Rejected breakers are pushed up into a stack from below, and two catches, one at each end, keep them there. Design the catch; we need 40 a year.

The datum is its pivot, a fixed 6 mm pin across a 12 mm plate, in the middle of the plate's thickness. The plate's opening is 10.4 mm wide, and the catch comes to rest on its sill, 5 mm below the pin's axis and flat over the middle 1.6 mm. A breaker's end passes 27 mm inward of the pin, give or take 0.6 mm. It rises to 30 mm above the pin and must then settle at 21 mm.

A tension spring of 0.6 mm wire pulls straight up from a point 12 mm outward of the pin and 23 mm above it. The stack puts 6 N on each catch. The rising breaker itself must push the catch aside, by no more than 20 degrees.

The breaker must open the catch on its way up and find a ledge on its way down. The nose therefore has a 45 degree ramp below and a flat ledge on top, 21 mm above the pivot. It reaches 31 mm inward, so the breaker rests on 4 mm, and on 3.4 mm when it lies off centre. To let it pass, the pawl swings 11 degrees.

The lower edge is flat, 5 mm below the pivot, and settles on the sill. Spring and stack both turn the nose down onto it, so the load needs no latch.

It is milled from S235 in two set-ups, 10 mm thick, with 0.2 mm a side in the opening. The bore is 6.1 mm for a free fit on the pin. The tail is thinned to 3 mm round a 2.5 mm hole, so that the spring's hook goes through. Steel is there for wear at hook and ledge; 6 N would hardly load any metal.

The part in FreeCAD (millimetres):

```python
"""Pawl. The nose points to -x and carries the stack; a rising breaker swings it 11 degrees by its 45 degree ramp."""

import FreeCAD as App
import Part
from FreeCAD import Vector

LEAD_IN = 0.5
STACK_Z = 143  # the stack rests at this height above the machine's table
PAWL_PIVOT = (66, 122)  # out from the stack's middle, and up from the table; the part itself is drawn about its pivot
PAWL_R = 5
PAWL_W = 10
PAWL_NOSE = 31
PAWL_TAIL = (12, 23)
PAWL_TAIL_W = 3
PAWL_BORE = 6.1
FAR = Vector(0, 1, 0)


def boss(d, x, z):
    """A cylinder along y, over the pawl's full width."""
    return Part.makeCylinder(d / 2, PAWL_W, Vector(x, -PAWL_W / 2, z), FAR)


def reamed(d, x, z):
    """A reamed seat, with a lead-in."""
    lead_in = Part.makeCone(d / 2 + LEAD_IN, d / 2, LEAD_IN, Vector(x, -PAWL_W / 2, z), FAR)
    return boss(d, x, z).fuse(lead_in)


(x, z), ledge = PAWL_TAIL, STACK_Z - PAWL_PIVOT[1]
ramp = ledge - 3 + PAWL_R
corner = (-2, PAWL_R + 1)
points = [(0, -PAWL_R), (ramp - PAWL_NOSE, -PAWL_R), (-PAWL_NOSE, ledge - 3), (-PAWL_NOSE, ledge), (9 - PAWL_NOSE, ledge), corner,
          (x - 3, z + 3), (x + 3, z + 3), (x + 3, z - 2), (4, -3)]
outline = Part.makePolygon([Vector(u, -PAWL_W / 2, v) for u, v in points + points[:1]])
pawl = Part.Face(outline).extrude(FAR * PAWL_W)
middle = Vector(corner[0], 0, corner[1])
pawl = pawl.makeFillet(5, [e for e in pawl.Edges if e.CenterOfMass.distanceToPoint(middle) < 0.01])
pawl = pawl.fuse(boss(2 * PAWL_R, 0, 0)).removeSplitter()

for y in (-PAWL_W, PAWL_TAIL_W / 2):  # the tail is thinned for the spring's hook
    pawl = pawl.cut(Part.makeBox(2 * x, PAWL_W - PAWL_TAIL_W / 2, 8, Vector(0, y, z - 5)))
pawl = pawl.cut(reamed(PAWL_BORE, 0, 0))
pawl = pawl.cut(boss(2.5, x, z))

result = pawl.removeSplitter()
Part.show(result)
```
